In a palletizing robot's elbow, a ring is needed on each side of the forearm to pass the clamping force of an M80 × 2 shaft nut from a 32016 tapered roller bearing to the forearm, over an 80 mm shaft. Measured outward from the forearm's face, the small end of the bearing's inner ring sits nominally at 30 mm, with a cage that reaches past it and leaves at most 90 mm of diameter free, and a 95 mm lip seal, already in its bore when the ring is pushed in from outside, touches at 19 to 21 mm. The bearings' preload has to be set in steps of 0.02 mm; 2,000 a year.

One sleeve can be abutment, seal track and preload adjustment at once. It is turned from C45 hollow bar, with an 80.1 mm bore that slides over the shaft.

The outside is 95 mm where the lip runs. The last 6 mm toward the bearing drop to 90 mm, so the sleeve presses on the inner ring and stays clear of the cage. At the forearm's end a cone rises from 90.5 to 95 mm over 6 mm. That end goes through the seal first, and the cone opens the lip without cutting it.

Both end faces are ground, because they set the preload. The spacers are kept in lengths 0.02 mm apart around 30 mm, and the fitter picks the one that suits the measured play. Once the nut is tight, the inner ring, spacer and forearm are one solid stack.

CAD program (CadQuery, mm):

```python
"""Tine spacer."""

import cadquery as cq

LEAD_IN = 1
PLAY = 0.1
SEAL_LEAD = {62: (4, 5), 80: (4.5, 6), 95: (4.5, 6)}  # DIN 3760, by track: how much thinner its lead-in cone begins, and the cone's length
ELBOW_D = 80
ELBOW_TRACK = 95
CABLE_EDGE = 4
FOREARM_HALF = 80
TINE_SEAT = 110
ELBOW_LAND = 90
CAGE_ROOM = 6


def revolved(profile):
    """A turned piece from its (diameter, z) corners."""
    return (
        cq.Workplane("XZ")
        .polyline([(d / 2, z) for d, z in profile])
        .close()
        .revolve(360, (0, 0), (0, 1))
    )


def bush(outside, inside):
    """A hollow turned piece from its outer and inner profile, both from the lower end up."""
    return revolved([*outside, *inside[::-1]])


def cable_bore(d, z0, z1, edge=CABLE_EDGE):
    """The profile of a bore from z0 to z1, with both mouths chamfered by edge."""
    return [(d + 2 * edge, z0), (d, z0 + edge), (d, z1 - edge), (d + 2 * edge, z1)]


def track_end(d, z, way=1):
    """The cone by which a seal's track, running this way along Z, ends at z and enters the lip."""
    thinner, long = SEAL_LEAD[d]
    return [(d, z - way * long), (d - thinner, z)]


TINE_SPACER_L = TINE_SEAT - FOREARM_HALF
TINE_SPACER = ([*track_end(ELBOW_TRACK, 0, -1)[::-1], (ELBOW_TRACK, TINE_SPACER_L - CAGE_ROOM), (ELBOW_LAND, TINE_SPACER_L - CAGE_ROOM), (ELBOW_LAND, TINE_SPACER_L)],
               cable_bore(ELBOW_D + PLAY, 0, TINE_SPACER_L, LEAD_IN / 2))

result = bush(*TINE_SPACER)
```
